- Carries one gear of a small right-angle gearbox and gives off the drive at both ends. Datum: the shaft's middle.
- Two ball bearings, bore 8 mm, centred 24.05 either side. The shaft must slide through them at assembly.
- Gear with an 8 H7 bore, held by two M4 cup point screws at 90 degrees, 14.75 from the datum. The points are 2 mm across. The gear must slide at least 0.5 mm each way for setting, and come off again in service.
- A locating collar on each side covers 26.3 to 33.8. Each is held by two M4 cup point screws at 90 degrees, 30.1 from the datum.
- Beyond each collar the customer needs at least 20 mm of plain 8 mm h6 shaft. Overall at most 125 mm.
- Loads: 0.6 N m at stall; a 60 N belt pull 45 mm from the datum at each end; 79 N from the gear at stall, about 8 mm from the datum.
- Indoors, greased gear. 3,000 a year.

Bearings, gear, collars and customer's couplings all want the same 8 mm, so this is one plain diameter from end to end. I buy stainless 303 as ground h6 bar, 7.995 mm, saw it and face it. It stays soft so that the screws bite.

At 112 mm long, 22 mm stays free beyond each collar. The 0.5 mm chamfers lead the ends into the bearings. But h6 bar may measure 8.000 and a bearing's bore 7.992, so some pairs bind by up to 0.008 mm. Try each shaft in its bearings before assembly and polish a tight one until it slides, to no less than 7.991, which is still h6.

Bending is mild: 60 × 21 from the belts and about 860 N mm from the gear at stall make 2,120 N mm, or 42 MPa.

Under the gear's screws I mill two flats at 90 degrees, 4 mm long and 0.3 deep. They carry the torque and keep the gear's screw marks below the surface, so they do not catch in the gear or the bearings. Level with the shaft's surface, 0.3 mm above the flat, the screw's cone is 2.6 mm wide, which leaves 0.7 mm of travel each way.

The collars' screws carry no torque, but on the plain surface their burrs would stand proud of it. To take the gear off, the shaft must be drawn out, and these burrs would catch in the bearings and the gear. So I mill the same two flats under each collar, 30.1 either side of the middle. They reach from 28.1 to 32.1, so the collar covers them and the customer's 22 mm stays plain. The belt bends the shaft there by 60 × 17 = 1,020 N mm at most, under half of the 2,120. At assembly, turn each collar until its screws face its flats.

The part in CadQuery (millimetres):

```python
"""Through shaft, along z from one end at z = 0. The brief's datum, the shaft's middle, is at z = 56."""

import cadquery as cq

BORE = 8
SHAFT_D = BORE - 0.005  # ground h6; one that binds in its bearings is polished, to no less than 7.991
THROUGH_L, SHAFT_CHAMFER = 112, 0.5
FLAT_L, FLAT_DEPTH = 4, 0.3  # under each screw of the gear and collars: it takes the gear's torque and keeps the point's burr out of the bores
SCREW_ANGLES = (0, 90)
BACK_Z = 11.5
MOUNTING = 18
HUB_SCREW_Z = (BACK_Z + MOUNTING) / 2
COLLAR_SCREW_AT = 30.1  # either side of the shaft's middle
THROUGH_FLATS_Z = [THROUGH_L / 2 + at for at in (-COLLAR_SCREW_AT, HUB_SCREW_Z, COLLAR_SCREW_AT)]


length = THROUGH_L
flats_z = THROUGH_FLATS_Z

shaft = (
    cq.Workplane("XY")
    .circle(SHAFT_D / 2)
    .extrude(length)
    .faces("<Z or >Z")
    .edges()
    .chamfer(SHAFT_CHAMFER)
)

for z in flats_z:
    flat = (
        cq.Workplane("YZ", origin=(SHAFT_D / 2, 0, z))
        .rect(SHAFT_D, FLAT_L)
        .extrude(-FLAT_DEPTH)
    )
    for angle in SCREW_ANGLES:
        shaft = shaft.cut(flat.rotate((0, 0, 0), (0, 0, 1), angle))

result = shaft
```
